Two hand feeds of a grinding machine each end in a gear on a feed shaft. One design must serve both. Distances run along the shaft from the face of its thrust bearing.

- Shaft: 25 mm in diameter up to 21, with a key 8 x 7 x 18 mm centred at 11. Locknuts tighten from 22 and must clamp the thrust bearing through the gear.
- Driving pinion: 16 teeth, module 2.5, 20 degrees, 91.25 mm away, from -3 to 25.
- On one shaft a second pinion also meshes: 15 teeth, 90 mm away, over the same width.
- Both pinions are cut with a profile shift of +0.3.
- Torque in use: about 10 N m, turned slowly by hand.
- Greased, behind a cover.
- 80 a year, two to a machine.

Both centre distances give the same count: 2 x 91.25 / 2.5 - 16 = 57 teeth, and 2 x 90 / 2.5 - 15 = 57. The pinions are shifted by +0.3 because so few teeth would be undercut. The gear takes -0.3, so the centre distances stay as they are. Its outside diameter becomes 146 mm.

It is 22 mm wide. That fills the space between thrust bearing and locknuts and overhangs the 25 mm seat by 1 mm, so the nuts press on the gear and not on the shaft's step. The pinions overlap it by 3 mm on each side.

At 10 N m the tooth force is 10 / 0.071 = 140 N, tiny for module 2.5, so C45 needs no hardening. The gear is a plain disc turned from bar. Its keyway is broached, and it is hobbed on its bore so that the teeth run true.

The model, in CadQuery:

```python
"""Feed gear."""

from math import acos, cos, degrees, pi, radians, sin, tan
import cadquery as cq

FEED_M, FEED_TEETH, FEED_SHIFT = 2.5, (15, 50, 16, 57), 0.3
KEYS = {16: (5, 5, 3), 20: (6, 6, 3.5), 25: (8, 7, 4), 28: (8, 7, 4), 45: (8, 7, 4)}  # DIN 6885: width, height, depth in the shaft
KEY_PLAY = 0.3


def polar(r, angle):
    return r * cos(radians(angle)), r * sin(radians(angle))


def teeth(module, count, shift=0, play=0.08):
    """An involute gear's section, 20 degree pressure angle, with a tooth on +x.

    The root circle must lie outside the base circle.
    """
    pressure = radians(20)
    pitch = module * count / 2
    base, tip, root = pitch * cos(pressure), pitch + module * (1 + shift), pitch - module * (1.25 - shift)
    half_at_base = (pi / 2 + 2 * shift * tan(pressure) - play) / count + tan(pressure) - pressure
    flank = [(r, degrees(half_at_base - tan(acos(base / r)) + acos(base / r))) for r in (root + (tip - root) * k for k in (0, 0.15, 0.4, 0.7, 1))]
    step, foot, crest = 360 / count, flank[0][1], flank[-1][1]

    section = cq.Workplane("XY").moveTo(*polar(root, -foot))
    for k in range(count):
        a = 360 * k / count
        section = (
            section
            .spline([polar(r, a - half) for r, half in flank[1:]], includeCurrent=True)
            .threePointArc(polar(tip, a), polar(tip, a + crest))
            .spline([polar(r, a + half) for r, half in flank[-2::-1]], includeCurrent=True)
            .threePointArc(polar(root, a + step / 2), polar(root, a + step - foot))
        )
    return section.close()


bore, length = 25, 22
width, height, depth = KEYS[bore]

gear = teeth(FEED_M, FEED_TEETH[3], -FEED_SHIFT).extrude(length)
gear = gear.cut(cq.Workplane("XY").circle(bore / 2).extrude(length))
keyway = cq.Workplane("XY").box(bore / 2 + height - depth + KEY_PLAY, width, length, centered=(False, True, False))

result = gear.cut(keyway)
```
